Between a hand-held blender's motor unit and its 600 mm arm sits this part, with heights counted from the plane where the two meet. Below, it takes the arm's 43.94 mm spigot, whose shoulder stops at −28 and whose 4 mm key pin at −17.5 reaches 24 mm from the axis, and a collar threaded M52 x 2 from −20 to −4; above, a motor stands at 4.5 on four M5 screws at x ±33, y ±8.5, with a 25 mm coupling on the axis, and two plastic half shells, 48 mm in radius at 0 and 53.5 at 32, end at 32 toward ±x and at 13.5 toward ±y, with 3.5 mm screws across x ±45 at 42 and 64. Stirring puts 50 N sideways on the arm's foot, at −600; the earth wire needs an M4 screw, splashes reach the outside, and 4,000 are made a year.

One metal part must line up motor and arm, carry the bending and earth both. At 4,000 a year a die casting in A380 pays, with 3 mm walls and 0.5 mm of stock where it is machined.

The nose is bored to 44 mm, 0.06 mm over the spigot. Bore, end face and thread are cut in one chucking, so the arm stands true to the nose. The thread is only 9 mm long, from −14 to −5. Below it a plain 48.8 mm length guides the collar on. Two notches, 13 mm deep, take the key pin, so the arm fits either way round.

The worst moment at the thread's relief is 50 N × 595 mm = 30 Nm; over 4,040 mm³ that is 7 MPa.

The motor holes are 5.3 mm, close enough to centre the motor. Two drafted ears rise to 70 for the shells' screws. Toward ±x a 2 mm rim stands 4 mm up inside the shells' edge. A raised boss takes the earth screw, and a fork beside it keeps the terminal from turning.

The part in CadQuery (millimetres):

```python
"""Motor flange."""

import math

import cadquery as cq

REACH = 70  # a depth that clears the housing
BARREL = [(48, 0), (53.5, 32), (57.5, 66), (59.5, 100), (57.5, 126), (51.5, 147), (42.5, 168), (31, 185), (14, 198)]  # r, z
SEAM_Z, TONGUE_Z, TONGUE_TOP, TONGUE_TIP, SEAM_R = 32, 13.5, 35, 26, 9  # the stepped edge above the silver band
EAR_X = 45
EAR_WIDE = 11
EAR_THICK = 6
EAR_TOP = 70
EAR_HOLES = (42, 64)
SHELL_SCREWS = [(s * EAR_X, z) for s in (-1, 1) for z in EAR_HOLES] + [(-40, 160), (25, 191), (23.5, 268), (-18, 289)]
SCREW_HOLE = 3.8
FLOOR_Z, FLANGE_WALL, NOSE_LONG, NOSE_THREAD, NOSE_PITCH, NOSE_BORE = 4.5, 3, 28, 52, 2, 44  # M52 x 2; the nose shrouds the coupling
THREAD_Z, PILOT_D, RELIEF_Z, RELIEF_WIDE, CAST_STOCK = -14, 48.8, -1.5, 3.5, 0.5
NOTCH_WIDE = 4.4
NOTCH_DEEP = 13
RIM_R, RIM_T, RIM_HIGH, RIM_WIDE = 50.7, 2, 4, 56  # the band's rim inside the shells
BAND_EDGE = 2.5
MOTOR_HOLES = [(x, y) for x in (-33, 33) for y in (-8.5, 8.5)]
MOTOR_SCREW_HOLE = 5.3  # close, for it centres the motor
EARTH_AT, EARTH_TURN, EARTH_BOSS, EARTH_Z, CRIMP_D = (28, 28), -52, 9, FLOOR_Z + 4, 4.3
COLLAR = [(21, -45), (34.5, -23), (42.5, -0.4)]  # r, z


def turned(outline):
    """A body of revolution about z from its corners (r, z)."""
    return cq.Workplane("XZ").polyline(outline).close().revolve(360, (0, 0, 0), (0, 1, 0))


def below_seam():
    """All that lies under the stepped edge of both shells."""
    step = [(REACH, SEAM_Z), (TONGUE_TOP, SEAM_Z), (TONGUE_TIP, TONGUE_Z)]
    points = [(-REACH, -30), (REACH, -30), *step, *[(-x, z) for x, z in step[::-1]]]
    outline = (
        cq.Sketch()
        .polygon([*points, points[0]])
        .vertices(cq.selectors.BoxSelector((1 - REACH, -REACH, -1), (REACH - 1, REACH, 1)))
        .fillet(SEAM_R)
    )
    return cq.Workplane("XZ").placeSketch(outline).extrude(REACH, taper=1).mirror("XZ", union=True)


def ears():
    outline = cq.Sketch().rect(EAR_WIDE + 1, EAR_THICK).vertices().fillet(2)
    return (
        cq.Workplane("XY", origin=(EAR_X, 0, FLOOR_Z - 1))
        .placeSketch(outline)
        .extrude(EAR_TOP - FLOOR_Z + 1, taper=1)
        .mirror("YZ", union=True)
    )


def band_r(z):
    return BARREL[0][0] + (BARREL[1][0] - BARREL[0][0]) * z / BARREL[1][1]


def flange_casting():
    """The silver band with its floor, notched nose, rim, ears and earth boss, as cast."""
    under, skirt, top = FLOOR_Z - FLANGE_WALL, COLLAR[-1][0] + 0.5, SEAM_Z + RIM_HIGH
    nose, tip, bore, end = NOSE_THREAD / 2 + CAST_STOCK, PILOT_D / 2 + CAST_STOCK, NOSE_BORE / 2 - CAST_STOCK, -NOSE_LONG - CAST_STOCK

    rim = (
        cq.Workplane("XY", origin=(0, 0, TONGUE_Z))
        .rect(2 * REACH, RIM_WIDE)
        .extrude(top, taper=2)
        .intersect(turned([(band_r(TONGUE_Z) - 2, TONGUE_Z), (RIM_R, SEAM_Z - 10), (RIM_R, SEAM_Z - 1), (RIM_R - 0.2, top), (RIM_R - RIM_T, top)]))
    )

    points = [(bore, end), (tip - 0.2, end), (tip + 0.2, THREAD_Z - 1.2), (nose - 0.2, THREAD_Z + 0.2), (nose + 0.3, under), (skirt - 0.4, under), (skirt, 0),
              (band_r(0), 0), (band_r(SEAM_Z + 1), SEAM_Z + 1), (band_r(SEAM_Z + 1) - FLANGE_WALL, SEAM_Z + 1), (band_r(FLOOR_Z) - FLANGE_WALL, FLOOR_Z),
              (bore - 1, FLOOR_Z)]
    side = (
        cq.Sketch()
        .polygon([*points, points[0]])
        .vertices(cq.selectors.NearestToPointSelector((band_r(0), 0, 0)))
        .fillet(BAND_EDGE)
        .reset()
        .vertices(cq.selectors.BoxSelector((bore, under - 0.1, -1), (band_r(0) - 1, FLOOR_Z + 0.1, 1)))
        .fillet(1)
    )

    notch_z, notch_end = NOTCH_DEEP - NOSE_LONG, -NOTCH_DEEP - NOSE_LONG
    notch_half = (NOTCH_WIDE - 0.1) / 2
    notch_out = notch_half + 2 * NOTCH_DEEP * math.tan(math.radians(3))
    notch = (
        cq.Workplane("YZ")
        .polyline([(-notch_out, notch_end), (notch_out, notch_end), (notch_half, notch_z), (-notch_half, notch_z)])
        .close()
        .extrude(REACH, both=True)
    )

    boss = cq.Workplane("XY", origin=(*EARTH_AT, FLOOR_Z)).circle(EARTH_BOSS / 2).extrude(EARTH_Z - FLOOR_Z, taper=3)

    casting = (
        cq.Workplane("XZ")
        .placeSketch(side)
        .revolve(360, (0, 0, 0), (0, 1, 0))
        .intersect(below_seam())
        .union(rim)
        .cut(notch)
        .union(ears().intersect(turned([(0, 0), (band_r(0) - 1, 0), (band_r(80) - 1, 80), (0, 80)])))
        .union(boss)
    )

    # a fork that keeps the earth terminal from turning
    for low, high in [(1.5 - 12.6 / 2, -CRIMP_D / 2), (CRIMP_D / 2, 1.5 + 12.6 / 2)]:
        prong = (
            cq.Workplane("XY", origin=(*EARTH_AT, FLOOR_Z))
            .transformed(rotate=(0, 0, EARTH_TURN))
            .center(11, (low + high) / 2)
            .rect(3, high - low)
            .extrude(8, taper=2)
        )
        casting = casting.union(prong)
    return casting


THREAD_ROOT = NOSE_THREAD / 2 - 0.75 * NOSE_PITCH
NOSE = [(PILOT_D / 2 - 0.3, -NOSE_LONG), (PILOT_D / 2, 0.3 - NOSE_LONG), (PILOT_D / 2, THREAD_Z - 0.3), (NOSE_THREAD / 2, THREAD_Z + 1.3)]

r, bore, relief = NOSE_THREAD / 2, NOSE_BORE / 2, RELIEF_Z - RELIEF_WIDE
flange = flange_casting().cut(
    turned([(0, FLOOR_Z), (bore, FLOOR_Z), (bore, 0.3 - NOSE_LONG), (bore + 0.3, -NOSE_LONG), *NOSE,
            (r, relief), (THREAD_ROOT, relief), (THREAD_ROOT, RELIEF_Z), (r + 2, RELIEF_Z), (r + 2, -NOSE_LONG - 1), (0, -NOSE_LONG - 1)])
)
motor_holes = (
    cq.Workplane("XY", origin=(0, 0, FLOOR_Z))
    .pushPoints(MOTOR_HOLES)
    .circle(MOTOR_SCREW_HOLE / 2)
    .extrude(-FLANGE_WALL - 1)
)
earth_hole = cq.Workplane("XY", origin=(*EARTH_AT, EARTH_Z)).circle(2).extrude(-(EARTH_Z - FLOOR_Z + FLANGE_WALL + 1))  # M4
ear_holes = cq.Workplane("XZ").pushPoints(SHELL_SCREWS[:4]).circle(SCREW_HOLE / 2).extrude(EAR_THICK, both=True)

result = flange.cut(motor_holes).cut(earth_hole).cut(ear_holes)
```
